The door handle of this toy-like fuel pump cupboard is a wooden nozzle grip, and it needs a spout. The spout carries nothing, but children will pull on it. Quantity: 2,000 a year.

It stands upright in a socket in the grip's upper end, 15.3 mm in diameter and 60 deep. The socket is bored in beech 25 mm thick, and its axis is 71 mm in front of the panel behind. Epoxy fills the play. A 3 mm spring pin, driven sideways through the grip parallel to the door, crosses the socket's axis 20 mm above its floor.

It should show 100 to 150 mm above the grip and lean toward the door at the tip, like a real nozzle, without touching the panel. The tip must bear 100 N sideways with no lasting bend. Any open end will be closed by a plastic plug. The finish is bright metal, free of lead.

A tube gives the look and the strength at little weight: mild steel S235, 15 mm outside with a 1 mm wall, to suit the 15.3 mm socket.

The straight stem is 150 mm long, with 60 in the socket and 90 showing. A 30 degree bend and a 25 mm straight tip follow, so the end is about 127 mm above the grip and still some 48 mm clear of the panel. At 100 N on the tip, the stress at the socket's mouth is 100 × 127 / 144 = 88 MPa, against a yield of 235.

The bend radius is 30 mm, twice the diameter, which a draw bender can make without flattening the tube. Both ends are straight for its clamp. The 3 mm cross hole, 20 mm from the foot, goes through both walls where the bending has largely died away.

The tube is cut, bent, drilled, polished, then nickel and chrome plated.

The model, in FreeCAD:

```python
"""Spout."""

import math

import FreeCAD as App
import Part
from FreeCAD import Vector

SPOUT_D = 15
SPOUT_WALL = 1
SPOUT_RISE = 90
SPOUT_R = 30
SPOUT_BEND = 30
SPOUT_TIP = 25
SOCKET_DEEP = 60
CROSS_D = 3
SPOUT_PIN = 20


def spout_path():
    bend = math.radians(SPOUT_BEND)
    top = Vector(0, 0, SOCKET_DEEP + SPOUT_RISE)

    def on_bend(a):
        return top + Vector(0, SPOUT_R * (1 - math.cos(a)), SPOUT_R * math.sin(a))

    # the tip's lean is toward the door
    tip = on_bend(bend) + Vector(0, math.sin(bend), math.cos(bend)) * SPOUT_TIP
    return Part.Wire([
        Part.LineSegment(Vector(0, 0, 0), top).toShape(),
        Part.Arc(top, on_bend(bend / 2), on_bend(bend)).toShape(),
        Part.LineSegment(on_bend(bend), tip).toShape(),
    ])


def swept_rod(radius):
    profile = Part.Wire([Part.makeCircle(radius)])
    return spout_path().makePipeShell([profile], True, False)


def cross_hole(z):
    return Part.makeCylinder(
        CROSS_D / 2, 2 * SPOUT_D, Vector(-SPOUT_D, 0, z), Vector(1, 0, 0)
    )


spout = (
    swept_rod(SPOUT_D / 2)
    .cut(swept_rod(SPOUT_D / 2 - SPOUT_WALL))
    .cut(cross_hole(SPOUT_PIN))
)

result = spout
Part.show(result)
```
